The nose camera of a toy drone must tilt by hand from level to 45° down and stay where it is put. Design the piece that carries it. Datum: middle of the tilt axis; x along the axis, y forward, z up; sizes in mm.

- Camera: base 8.5 square, with corners rounded to 1, and 3 thick; lens 7 across, standing 3.5 ahead of the base. Its flat cable leaves to the rear and then downward. It is glued in.
- Body: round seats of 3.2 in webs from x ±7.8 to ±9.2. O-rings of 3 x 1 between piece and webs give the friction, squeezed to 0.8.
- Stops on the body, at x ±5.8 and 1.2 wide: an upright face at y −6.8, from z 4.5 up, for level; an edge at y 1.4, z 8.2 for 45°.
- The nose ends at y 7.5, the roof at z 11.

We build 200,000 a year.

A round barrel fills the nose opening equally at every angle, so I use one of 13 mm diameter in moulded ABS. It is 14 mm long, which leaves each O-ring its 0.8 mm gap.

Trunnions of 3 mm reach x ±9.6, right through the webs. The mould parts through them, so they come out round without slides.

The camera enters from behind, into an 8.7 mm square pocket, until its base meets a shoulder 3 mm ahead of the axis. The lens then passes a 7.2 mm hole and ends level with the barrel's front, 6.5 mm from the axis. The pocket stays open to the rear for the cable.

Both stops lie above the axis, so two square lugs, 2 mm wide, reach 6.8 mm up and back at x ±5.8. The back of each lug stops the level view, and its top stops the 45° view. Nothing hangs below, where the cable moves.

The model, in FreeCAD:

```python
"""Camera holder. Barrel about x, drawn looking along +z (forward in the aircraft) with its top toward -y, with two trunnions and two square stop lugs; the way behind it is free for the flat cable."""

import math
import FreeCAD as App
import Part
from FreeCAD import Vector

DRAFT = 1.0
RIB_DRAFT = 0.5
PLAY = 0.2
CAMERA = 8.5
CAMERA_LENS = 7
CAMERA_LENS_LENGTH = 3.5
BARREL = 13
BARREL_HALF = 7
TRUNNION = 3
LUG_X = 5.8
LUG_REACH = 6.8
LUG = 2


def slope(angle):
    return math.tan(math.radians(angle))


def rectangle(x0, x1, y0, y1, z, radius=0):
    if not radius:
        return Part.makePolygon([Vector(x0, y0, z), Vector(x1, y0, z), Vector(x1, y1, z), Vector(x0, y1, z), Vector(x0, y0, z)])
    r = radius
    up = Vector(0, 0, 1)
    return Part.Wire([
        Part.makeLine(Vector(x0 + r, y0, z), Vector(x1 - r, y0, z)),
        Part.makeCircle(r, Vector(x1 - r, y0 + r, z), up, 270, 360),
        Part.makeLine(Vector(x1, y0 + r, z), Vector(x1, y1 - r, z)),
        Part.makeCircle(r, Vector(x1 - r, y1 - r, z), up, 0, 90),
        Part.makeLine(Vector(x1 - r, y1, z), Vector(x0 + r, y1, z)),
        Part.makeCircle(r, Vector(x0 + r, y1 - r, z), up, 90, 180),
        Part.makeLine(Vector(x0, y1 - r, z), Vector(x0, y0 + r, z)),
        Part.makeCircle(r, Vector(x0 + r, y0 + r, z), up, 180, 270),
    ])


def prism(x0, x1, y0, y1, z0, z1, angle=DRAFT, radius=0):
    """The rectangle, true to size at z0, drawn to z1 with draft."""
    inset = abs(z1 - z0) * slope(angle)
    start = rectangle(x0, x1, y0, y1, z0, radius)
    end = rectangle(x0 + inset, x1 - inset, y0 + inset, y1 - inset, z1, radius - inset if radius else 0)
    return Part.makeLoft([start, end], True, True)


def post(across, z0, z1, angle):
    """A round post or hole, true to size at z0; draft narrows it toward z1."""
    height = z1 - z0
    return Part.makeCone(across / 2, across / 2 - height * slope(angle), height, Vector(0, 0, z0))


def across_x(across, x0, x1):
    """A round bar about x, drawn from x0 to x1."""
    return Part.makeCylinder(across / 2, x1 - x0, Vector(x0, 0, 0), Vector(1, 0, 0))


def camera_pocket():
    half = CAMERA / 2 + 0.1
    return prism(-half, half, -half, half, BARREL / 2 - CAMERA_LENS_LENGTH, -BARREL, -RIB_DRAFT, 1)


tip = BARREL_HALF - BARREL * slope(DRAFT)
ends = Part.Face(Part.makePolygon([
    Vector(-BARREL_HALF, -BARREL, 0),
    Vector(-tip, -BARREL, -BARREL),
    Vector(tip, -BARREL, -BARREL),
    Vector(BARREL_HALF, -BARREL, 0),
    Vector(tip, -BARREL, BARREL),
    Vector(-tip, -BARREL, BARREL),
    Vector(-BARREL_HALF, -BARREL, 0),
])).extrude(Vector(0, 2 * BARREL, 0))

holder = across_x(BARREL, -BARREL_HALF - 1, BARREL_HALF + 1).common(ends)
holder = holder.fuse(across_x(TRUNNION, -BARREL_HALF - 2.6, BARREL_HALF + 2.6)).removeSplitter()
for x in (-LUG_X, LUG_X):
    lug = prism(x - LUG / 2, x + LUG / 2, -LUG_REACH, 0, 0, -LUG_REACH, RIB_DRAFT)
    holder = holder.fuse(lug).removeSplitter()
holder = holder.cut(camera_pocket())
holder = holder.cut(post(CAMERA_LENS + PLAY, 0, BARREL, -RIB_DRAFT))

result = holder.removeSplitter()
Part.show(result)
```
